- A cross rod that carries the pressing force from a sprung carrier to two cams in an instrument's lid.
- All positions are measured along the rod from the middle, the same on both sides.
- Carrier walls: 67.5 to 70 mm, with 5.0 mm holes. They bend into the carrier's top with an inside radius of 2.5 mm, which starts 2.9 mm above the rod's middle.
- Lid frame: 70.5 to 72.5 mm, with upright guide slots 5.2 mm wide.
- Cams: 73.7 to 76.7 mm, hardened, with slots 5.06 mm wide that slide along the rod's ends.
- On one side a plastic crank turns at 76.9 mm.
- Load: 108 N at each cam, greased, at every opening and closing.
- It is pushed in from one side through all the holes, and must not work its way out of either cam.
- 4,000 a year.

Sliding in hardened slots calls for a hard, smooth rod: stainless 420, turned, hardened and ground to 4.96 mm. That runs freely in the 5.0 mm holes and the 5.06 mm slots.

It is 152.8 mm long, so each end stops 0.3 mm short of the cam's outer face, one 0.5 mm from the crank. A plain rod with no head can be pushed through from one side. Two clips then go into grooves 66 mm from the middle, just inside the carrier's walls. Being 9 mm across, they meet the carrier's bends after 0.25 mm, or 0.46 mm if a clip turns its opening upward, before they reach its flat walls at 0.8 mm. With the carrier's float of 0.5 mm and the cams' 0.2 mm, at least 1.5 mm of rod stays in each cam, and 1.2 mm even if a tighter bend lets the clips reach the walls. On the crank's side the rod's end can touch the crank first, a light rub that I accept.

The grooves, 4 mm in diameter, are the weakest section. The load acts 6.3 mm beyond the carrier wall's middle: 108 x 6.3 = 680 N mm, over 6.28 mm³ is 108 MPa, low for this steel even with the notch.

The model, in build123d:

```python
"""Cam rod."""

from build123d import *

DRAFT = 0.6
CAM_X = 73.7
CAM_T = 3
ROD_FIT = 4.96
CLIP_D = 4
CLIP_GROOVE = 0.75
CARRIER_X = 70
CARRIER_T = 2.5
ROD_END, ROD_GROOVE = CAM_X + CAM_T - 0.3, CARRIER_X - CARRIER_T - 1.5
CUT = Mode.SUBTRACT


def pad(size, start, end, at=(0, 0), r=0, draft=DRAFT, on=Plane.XY):
    """A block (width, length) or a post (diameter) that has its size at height start and narrows toward end."""
    with BuildPart() as block:
        with BuildSketch(Plane(on.from_local_coords((*at, start)), on.x_dir, on.z_dir * (1 if end > start else -1))):
            if not isinstance(size, tuple):
                Circle(size / 2)
            elif r:
                RectangleRounded(*size, r)
            else:
                Rectangle(*size)
        extrude(amount=abs(end - start), taper=draft)
    return block.part


with BuildPart() as rod:
    Cylinder(ROD_FIT / 2, 2 * ROD_END)
    add([pad(6, s * ROD_GROOVE, s * (ROD_GROOVE + CLIP_GROOVE), draft=0) - pad(CLIP_D, -ROD_END, ROD_END, draft=0) for s in (-1, 1)], mode=CUT)

result = rod.part
```
